Needed: 400,000 propellers a year for a palm-sized indoor quadcopter, turning clockwise seen from above. Each must lift 9 g at about 40,000 rpm from a motor that gives 0.3 N mm there, and survive 60,000 rpm unloaded. It goes straight on the motor's shaft, 0.8 mm across with a 0.15 mm chamfer, whose tip stands 6 mm above the motor's face. The motor's bush rises 0.5 mm above that face and must not be touched. The aircraft's body comes within about 21 mm of the axis at blade height. Blades will hit walls and furniture.

Two blades reach 17 mm from the axis, about 4 mm short of the body. They are moulded in PA6, which bends on a wall where a brittle plastic would snap.

The blade is widest, 3.6 mm seen from above, at 10 mm radius. The pitch falls from 30° near the hub to 14° at the tip, because the outer blade moves faster through the same air. The lift of 9 g is to be tested.

Outside the hub a blade has about 20 mm³. At 40,000 rpm it pulls with some 4 N on a root of about 1 mm², or 4 MPa; at 60,000 rpm that becomes 9 MPa, which PA6 bears easily.

The 2.7 mm hub has a 0.88 mm bore with three crush ribs on a 0.7 mm circle, which grip the shaft without a precise hole. It is pushed on until the shaft's chamfer meets a conical seat. The hub then stands 0.4 mm clear of the bush, and the shaft's tip shows in a 0.5 mm hole.

The part in CadQuery (millimetres):

```python
"""Propeller CW. It turns about the z axis; the motor's face lies at z = MOTOR_TOP, not at 0."""

import math
import cadquery as cq

DRAFT = 1
LEAD_IN = 0.2
GRIP, GRIP_PLAY = 0.1, 0.08  # crush ribs stand this tight in a bore with this much play
MOTOR_TOP = 18.2
SHAFT_D, SHAFT_OUT, SHAFT_CHAMFER = 0.8, 6, 0.15
HUB_D, HUB_BOTTOM, HUB_TOP = 2.7, 19.1, 24.5
HUB_RIBS, HUB_RIB_D = 3, 0.5
BLADE_Z = 22.4
BLADE_EDGE = 0.25
BLADE = ((0.6, 1.6, 32, 0.65), (2, 2, 30, 0.65), (4, 2.7, 26, 0.6), (7, 3.4, 22, 0.6), (10, 3.6, 19, 0.6), (13, 3.35, 16, 0.55),
         (15, 2.7, 15, 0.5), (16.1, 1.95, 14, 0.45), (16.7, 1.2, 14, 0.38), (17, 0.4, 14, 0.3))


def turned(*profile):
    """A solid of revolution about z from (diameter, z) pairs."""
    return cq.Workplane("XZ").polyline([(d / 2, z) for d, z in profile]).close().revolve(360, (0, 0, 0), (0, 1, 0))


def taper(length, angle=DRAFT):
    """What the draft takes off a diameter over a length."""
    return 2 * length * math.tan(math.radians(angle))


def blade_point(radius, across, pitch, hand, lift=0.0):
    """A point on the blade along +x; hand 1 turns anticlockwise from above."""
    return cq.Vector(radius, across, BLADE_Z + hand * across * math.tan(math.radians(pitch)) + lift)


def blade_section(radius, width, pitch, thickness, hand):
    at = lambda across, lift: blade_point(radius, across * width / 2, pitch, hand, lift)
    land = BLADE_EDGE / 2
    back = cq.Edge.makeSpline([at(-1, land), at(0.2 * hand, thickness - land), at(1, land)], parameters=[0, 0.5 + 0.1 * hand, 1])
    return cq.Wire.assembleEdges([
        back,
        cq.Edge.makeLine(at(1, land), at(1, -land)),
        cq.Edge.makeLine(at(1, -land), at(-1, -land)),
        cq.Edge.makeLine(at(-1, -land), at(-1, land)),
    ])


def propeller_skin(hand):
    blade = cq.Workplane(obj=cq.Solid.makeLoft([blade_section(*row, hand) for row in BLADE]))
    r = HUB_D / 2
    hub = (
        cq.Workplane("XZ")
        .moveTo(0, HUB_TOP)
        .lineTo(0, HUB_BOTTOM)
        .lineTo(r - taper(2.4) / 2, HUB_BOTTOM)
        .lineTo(r, BLADE_Z - 1)
        .lineTo(r, HUB_TOP - r)
        .threePointArc((r * math.sqrt(0.5), HUB_TOP - r + r * math.sqrt(0.5)), (0, HUB_TOP))
        .close()
        .revolve(360, (0, 0, 0), (0, 1, 0))
    )
    return hub.union(blade).union(blade.rotate((0, 0, 0), (0, 0, 1), 180))


def propeller_bore():
    """The hub is pushed on until the shaft's chamfer meets its seat; the tip shows in the hole above."""
    bore, waist, tip = SHAFT_D + GRIP_PLAY, HUB_BOTTOM + 2 * LEAD_IN, MOTOR_TOP + SHAFT_OUT
    hole = SHAFT_D - 2 * SHAFT_CHAMFER
    part = turned((0, HUB_BOTTOM), (bore + 2 * LEAD_IN, HUB_BOTTOM), (bore, waist), (bore, tip - (bore - hole) / 2), (hole, tip), (hole, HUB_TOP + 0.5), (0, HUB_TOP + 0.5))
    # crush ribs that grip the shaft
    rib = turned((0, HUB_BOTTOM - LEAD_IN), (HUB_RIB_D, waist - 0.05), (HUB_RIB_D, tip), (0, tip))
    rib = rib.translate(((SHAFT_D - GRIP + HUB_RIB_D) / 2, 0, 0))
    for i in range(HUB_RIBS):
        part = part.cut(rib.rotate((0, 0, 0), (0, 0, 1), i * 360 / HUB_RIBS))
    return part


hand = -1

result = propeller_skin(hand).cut(propeller_bore())
```
